The base plate inside a tilting camera head of about 4.5 kg. Datum: middle of the tilt axis; x sideways, y back, z up, mm.
- Two hubs on a 10 mm shaft, 124 long, stand on it at z -16, with screws at (±55, ±15). The shaft must pass through it when the head is lowered on.
- Below, at z -20: a plastic tray, with M4 screws from below at (±61, 144), and a steel frame with M4 threads at (±40, ±84) and, for the hubs' screws, at (±55, ±15). Drive and cables need 90 x 125 open in the middle.
- Cameras: M4 screws from below at x ±92, y -110 and -72. A front plate stands at y -141, with nuts at x ±62 and ±123, y -126.
- Hood: screws from below at x ±136, y -100, 27 and 138.
- A network switch needs threads at (±79, 114).
- Air slots in the tray at (±98, -91), 45 x 22, stay open.
- Room on the tray's flat inside, between its sloping walls: x ±146.5, y -141 to 155. Push on the head: 12 N m about the axis.
- 200 a year.

Cameras, hood, tray and hubs all need one flat reference, and the head should be light. A single 4 mm sheet of 5052-H32, laser-cut to 291 x 293 mm, fills the space between hubs and tray.

The middle opening is 92 x 140 mm. A cross slot, 128 x 14 mm, lets the plate pass down over the shaft, so the tilt drive can be built first. That slot makes the weakest line, with 81 mm of sheet left on each side. Half of the 12 N m on 217 mm³ gives 28 MPa, far below yield.

Most holes are 5 mm for M4, which leaves room to set the cameras and hood. Only the switch and two tray screws at the rear use threads in the plate itself; they carry little. Two windows, 49 x 22 mm, keep the air slots open. It is powder-coated with the threads plugged.

The model, in build123d:

```python
"""Head floor."""

from build123d import *

HEAD_X, HEAD_FRONT, HEAD_BACK = 163.5, -153, 172
HEAD_LOW = -23
TRAY_WALL = 3
HEAD_FLOOR_T = 4
RIM_T = 12
VENT_X = 98
VENT_Y = -91
VENT_L = 22
VENT_PITCH = 7
VENTS = 7
CAMERA_X = 92
CAMERA_Z = 26
EAR = 12
TILT_BEARING = (10, 22, 6)
HEAD_HUB_X = 55
HEAD_HUB_T = 14
HEAD_HUB_SCREW = 15
UPPER_OPENING = (92, 140)
UPPER_SCREW = (40, 84)
CAMERA_SCREWS = (31, 69)
HOOD_BLOCK_X = 136
HOOD_BLOCK_YS = (-100, 27, 138)
ON_FLOOR = (Align.CENTER, Align.CENTER, Align.MIN)
HANGING = (Align.CENTER, Align.CENTER, Align.MAX)
FLIP = Rot(180, 0, 0)
SIDES = (-1, 1)
CORNERS = [(-1, -1), (1, -1), (1, 1), (-1, 1)]


def four(x, y):
    return [(sx * x, sy * y) for sx, sy in CORNERS]


def both_halves(half):
    """A closed outline from its +x half."""
    return [*half, *[(-x, y) for x, y in reversed(half)]]


def spots(place, points, z=0, down=False):
    """Places on a face; with down, their z axes point the other way."""
    return [place * Pos(x, y, z) * (FLIP if down else Pos()) for x, y in points]


def outline(points, radius=0, grow=0):
    """A polygon, grown all round, with rounded corners."""
    anticlockwise = sum(a[0] * b[1] - a[1] * b[0] for a, b in zip(points, [*points[1:], points[0]])) > 0
    with BuildSketch() as sketch:
        Polygon(*(points if anticlockwise else points[::-1]), align=None)
        if grow:
            offset(amount=grow, kind=Kind.INTERSECTION)
        if radius:
            fillet(sketch.vertices(), radius)
    return sketch.sketch


def disc(d, low, high, at=((0, 0),), mode=Mode.ADD):
    with Locations(*[(x, y, low) for x, y in at]):
        Cylinder(d / 2, high - low, align=ON_FLOOR, mode=mode)


def bore(d, low, high, at=((0, 0),)):
    disc(d, low, high, at, Mode.SUBTRACT)


def slab(w, l, low, high, radius=0, at=((0, 0),), mode=Mode.ADD):
    section = outline(four(w / 2, l / 2), radius).face()
    extrude([Pos(x, y, low) * section for x, y in at], high - low, dir=(0, 0, 1), mode=mode)


def holes(places, d, depth, above=0):
    """Holes that run down each place's z axis."""
    with Locations(*[place * Pos(0, 0, above) for place in places]):
        Cylinder(d / 2, depth + above, align=HANGING, mode=Mode.SUBTRACT)


ORIGIN = Pos()
HEAD_OPEN = HEAD_FRONT + RIM_T  # where hood and tray meet the rim
CAMERA_SPOTS = [(s * CAMERA_X, CAMERA_Z) for s in SIDES]
HEAD_DECK = HEAD_LOW + TRAY_WALL + HEAD_FLOOR_T
HEAD_UNDER = HEAD_DECK - HEAD_FLOOR_T
HOOD_SPOTS = [(s * HOOD_BLOCK_X, y) for s in SIDES for y in HOOD_BLOCK_YS]
CHIN_SPOTS = [(s * x, HEAD_OPEN + 15) for s in SIDES for x in (62, 123)]
NAPE_SPOTS = [(s * 61, 144) for s in SIDES]
CAMERA_SCREW_SPOTS = [(x, HEAD_OPEN + back) for x, _ in CAMERA_SPOTS for back in CAMERA_SCREWS]
HEAD_HUB_SPOTS = four(HEAD_HUB_X, HEAD_HUB_SCREW)
TILT_END = HEAD_HUB_X + HEAD_HUB_T / 2
HEAD_MODULES = {"Camera switch": ((146, 50, 24, 9, 15), 180, "gigabit Ethernet switch, 7 ports with 12 V pass-through and a switched output, 3 W", [Pos(0, 114, HEAD_DECK) * Rot(0, 0, 180)])}


def ears(modules, z=0):
    return [place * Pos(s * (size[0] + EAR) / 2, 0, z) for size, _, _, places in modules.values() for place in places for s in SIDES]


HEAD_FLOOR_THREADS = [(ears(HEAD_MODULES) + spots(ORIGIN, NAPE_SPOTS, HEAD_DECK), 4)]

with BuildPart() as floor:
    extrude(Pos(0, 0, HEAD_UNDER) * outline(both_halves([(HEAD_X - 18, HEAD_OPEN + 1), (HEAD_X - 18, HEAD_BACK - 19)]), 6), HEAD_FLOOR_T)
    slab(*UPPER_OPENING, HEAD_UNDER, HEAD_DECK, 4, mode=Mode.SUBTRACT)
    slab(2 * TILT_END + 4, TILT_BEARING[0] + 4, HEAD_UNDER, HEAD_DECK, 2, mode=Mode.SUBTRACT)  # passes over the tilt shaft
    slab(VENTS * VENT_PITCH, VENT_L, HEAD_UNDER, HEAD_DECK, 2, [(s * VENT_X, VENT_Y) for s in SIDES], Mode.SUBTRACT)
    bore(5, HEAD_UNDER, HEAD_DECK, four(*UPPER_SCREW) + HEAD_HUB_SPOTS + HOOD_SPOTS + CHIN_SPOTS + CAMERA_SCREW_SPOTS)
    for places, d in HEAD_FLOOR_THREADS:
        holes(places, d, HEAD_FLOOR_T)

result = floor.part
```
